Two of a robot's wrist motors each drive a wheel of 82 teeth, module 1.5, 20° pressure angle, at 93 mm centres. I need the pinions, for a step of just under 2 to 1.

The motor shafts are 14 mm in diameter and 28 long from the shoulder, with a 5 mm key and an M6 thread in the end. Measured from that shoulder, one motor's wheel has its teeth at 1 to 13 mm, the other's at 16 to 28. Torque peaks near 8 N m, speed at 5,000 rpm, in grease. Backlash shows at the tool, and we have no gear grinder in the house. Quantity: 3,000 a year for 1,500 robots.

At 93 mm centres and module 1.5 the two gears share 124 teeth, so the pinion has 42.

The wheels lie at different depths, but one pinion can serve both. Its teeth are 14 mm wide at one end of a 29 mm length, with a 30 mm hub for the rest. Fitted teeth first it covers 0 to 14; turned round, 15 to 29. Either way it overlaps its wheel by 1 mm on each side. It also stands 1 mm past the shaft's end, so an end washer clamps the pinion and not the shaft.

The tooth force is only 8 / 0.0315 = 250 N, so speed and backlash set the process: 16MnCr5, turned, broached for the key, hobbed with stock, case-hardened and ground in the bore to H6. The flanks, which run at up to 16.5 m/s, are then ground outside.

The part in CadQuery (millimetres):

```python
"""Wrist pinion."""

import math
import cadquery as cq


def polar(radius, angle):
    return (radius * math.cos(math.radians(angle)), radius * math.sin(math.radians(angle)))


BACKLASH = 0.06  # of the module, on each gear
module, teeth = 1.5, 42
tip, start, end = 66, 0, 14
hub, top = 30, 29
bore = 14
edge = 0.5  # chamfer
key_width, key_depth = 5, 2.3  # DIN 6885: width, depth in hub


def half_tooth(module, teeth, radius, backlash=BACKLASH):
    """Half the angle of a 20 degree involute tooth at a radius."""
    pressure = math.radians(20)
    there = math.acos(min(module * teeth / 2 * math.cos(pressure) / radius, 1))
    return math.degrees((math.pi / 2 - backlash) / teeth + math.tan(pressure) - pressure - math.tan(there) + there)


def spur_gaps(module, teeth, start, end):
    """The gaps of a spur gear, with a tooth on +x."""
    pitch = module * teeth / 2
    root, rim = pitch - 1.25 * module, pitch + 1.1 * module
    foot = max(pitch * math.cos(math.radians(20)), root + 0.3 * module)
    flank = [(r, 180 / teeth - half_tooth(module, teeth, r)) for r in (foot, (foot + rim) / 2, rim)]
    floor = (root, flank[0][1] - math.degrees(0.2 * module / root))
    left, right = ([polar(r, s * a) for r, a in [floor, *flank]] for s in (1, -1))
    gap = (
        cq.Workplane("XY", origin=(0, 0, start))
        .moveTo(*right[0])
        .lineTo(*left[0])
        .lineTo(*left[1])
        .threePointArc(left[2], left[3])
        .lineTo(*right[3])
        .threePointArc(right[2], right[1])
        .close()
        .extrude(end - start)
        .val()
    )
    return cq.Workplane("XY").polarArray(0, 180 / teeth, 360, teeth).eachpoint(lambda place: gap.moved(place))


# blank, with its outer corners and the bore chamfered
wheel = (
    cq.Workplane("XZ")
    .polyline([
        (bore / 2 + edge, start),
        (tip / 2 - edge, start),
        (tip / 2, start + edge),
        (tip / 2, end - edge),
        (tip / 2 - edge, end),
        (hub / 2, end),
        (hub / 2, top - edge),
        (hub / 2 - edge, top),
        (bore / 2 + edge, top),
        (bore / 2, top - edge),
        (bore / 2, start + edge),
    ])
    .close()
    .revolve(360, (0, 0, 0), (0, 1, 0))
)

wheel = wheel.cut(spur_gaps(module, teeth, start, end))

# hub keyway
keyway = cq.Workplane("XY").box(bore / 2 + key_depth, key_width, top, centered=(False, True, False))
result = wheel.cut(keyway)
```
